A quadcopter carries its battery on a plate above the electronics bay. 20,000 of these plates are needed a year. Datum: the centre of the four middle posts, y forward, in mm.

- M3 screws hold it down on posts at (±15.4, ±36.2) and (±10.1, -121), and on the camera's side cheeks at (±12.6, 74.2).
- It carries a 0.6 kg pack. The craft without it weighs 0.6 kg too, and the four rotors lift 100 N at full throttle, so with no payload the pack presses with half of that, 50 N. Two 16 mm straps pass round plate and pack.
- Two rubber pads, 2 thick, are glued on top and keep the pack off the screws' heads. Their windows match the plate's, and the crosses between these have their middles at y = -50 and 30.3.
- It carries no thrust from the rotors.
- At the nose a camera 19 wide tilts about a cross axis at y = 71.5, 10.65 below the plate's underside. The body reaches 9 behind the axis. The lens, 14 across, reaches 13.5 ahead. It must turn freely from level to 50° up.
- Low weight matters; dry outdoor use.

Only the battery loads this plate, so phenolic laminate will do, at about half the density of aluminium. Take the 50 N at the middle of the longest span, 85 between posts: 50 x 85 / 4 = 1063 N mm. The two edge strips beside the windows are 7 wide each and 2.5 thick, 14.6 mm³ together, so they see 73 MPa at most. The laminate needs a bending strength of at least 100 MPa, which common grades have; that leaves a margin of about 1.4.

The plate is routed from sheet. The tightest window corners have 0.8 radii, which suits a small cutter. The windows leave diagonal webs between the edge strips. The body is 32 wide and swells to 38.6 at the middle posts, where the screws need an edge.

At the nose, two ears reach forward to the cheeks' screws, with a notch 17.6 wide between them. The lens rises through this notch as the camera tilts up. The notch's back edge stays clear of it beyond the 50° asked.

The model, in build123d:

```python
"""Top plate."""

import math
from build123d import *

PLATE = 2.5
M3_CLEAR = 3.2
WINDOW_R = 0.8
WINDOW_X = 9
POST = (15.4, 36.2)
TAIL_POST = (10.1, -121)
CHEEK_POST = (12.6, 74.2)
PAD_PITCH = 80.3
TRUSS_Y = -50  # middle of the rear pad's cross


def outline(corners):
    """A face from its corners, each (x, y) or (x, y, radius)."""
    spots, bends = [Vector(c[0], c[1]) for c in corners], []
    for k, corner in enumerate(corners):
        here, radius = spots[k], corner[2] if len(corner) > 2 else 0
        back, on = (spots[k - 1] - here).normalized(), (spots[(k + 1) % len(spots)] - here).normalized()
        half = math.radians(back.get_angle(on)) / 2
        if radius:
            run = radius / math.tan(half)
            bends.append((here + back * run, here + (back + on).normalized() * (radius / math.sin(half) - radius), here + on * run))
        else:
            bends.append((here,))
    edges = []
    for bend, following in zip(bends, bends[1:] + bends[:1]):
        if len(bend) == 3:
            edges.append(Edge.make_three_point_arc(*bend))
        edges.append(Edge.make_line(bend[-1], following[0]))
    face = Face(Wire(edges))
    return face if face.normal_at().Z > 0 else -face


def left(corners):
    return [(-c[0], *c[1:]) for c in corners]


def whole(half):
    """A symmetric outline from its right half; a plain point on the centre line drops out."""
    half = [c for c in half if c[0] or len(c) > 2]
    return half + [c for c in left(half)[::-1] if c[0]]


def pair(x, y):
    return [(x, y), (-x, y)]


def kite(tip, way):
    """A window on the centre line that widens from its tip."""
    return [[(0, tip, WINDOW_R), (4.9, tip + 7.6 * way, WINDOW_R), (0, tip + 8.7 * way, 3), (-4.9, tip + 7.6 * way, WINDOW_R)]]


def wedges(tip, way):
    """Two windows beside the centre line, from a point at tip to their wide end."""
    one = [(WINDOW_X, tip, WINDOW_R), (WINDOW_X, tip + 11.5 * way, WINDOW_R), (2.9, tip + 9.7 * way, WINDOW_R)]
    return [one, left(one)]


def cross(y):
    """Four windows that leave a diagonal cross."""
    side = [(WINDOW_X, y - 7.5, WINDOW_R), (WINDOW_X, y + 7.5, WINDOW_R), (4.2, y, WINDOW_R)]
    return [side, left(side), *kite(y + 2.2, 1), *kite(y - 2.2, -1)]


def truss(y):
    """The windows of one battery pad, and of the top plate under it."""
    return cross(y) + wedges(y + 25.6, -1) + wedges(y - 25.2, 1) + kite(y - 36.5, 1) + wedges(y - 32, -1) + kite(y - 55.2, 1)


POSTS = pair(*POST) + pair(POST[0], -POST[1])
TOP_HOLES = {M3_CLEAR: POSTS + pair(*TAIL_POST) + pair(*CHEEK_POST)}


def drill(holes):
    for d, places in holes.items():
        with Locations(*places):
            Hole(d / 2)


def ear(y):
    return [(16, y + 7, 3), (19.3, y + 3, 3), (19.3, y - 3, 3), (16, y - 7, 3)]

nose = [(0, 66.6, 11), (8.8, 72, 2), (8.8, 78, 1.5), (15.9, 78, 1.5), (15.9, 67.5, 4), (14, 63.5, 4), (14, 51, 4), (16, 47.5, 4)]
tail = [(16, -94, 4), (14, -97.5, 4), (14, -125.4, 2.5), (5.8, -125.4, 2.5), (5.8, -116, 5.5), (0, -116)]
fin = [(WINDOW_X, -101.5, WINDOW_R), (WINDOW_X, -116.5, WINDOW_R), (4.2, -109, WINDOW_R)]
with BuildPart() as plate:
    with BuildSketch():
        add(outline(whole(nose + ear(POST[1]) + ear(-POST[1]) + tail)))
        add([outline(w) for w in truss(TRUSS_Y) + truss(TRUSS_Y + PAD_PITCH) + [fin, left(fin)]], mode=Mode.SUBTRACT)
    extrude(amount=PLATE)
    drill(TOP_HOLES)

result = plate.part
```
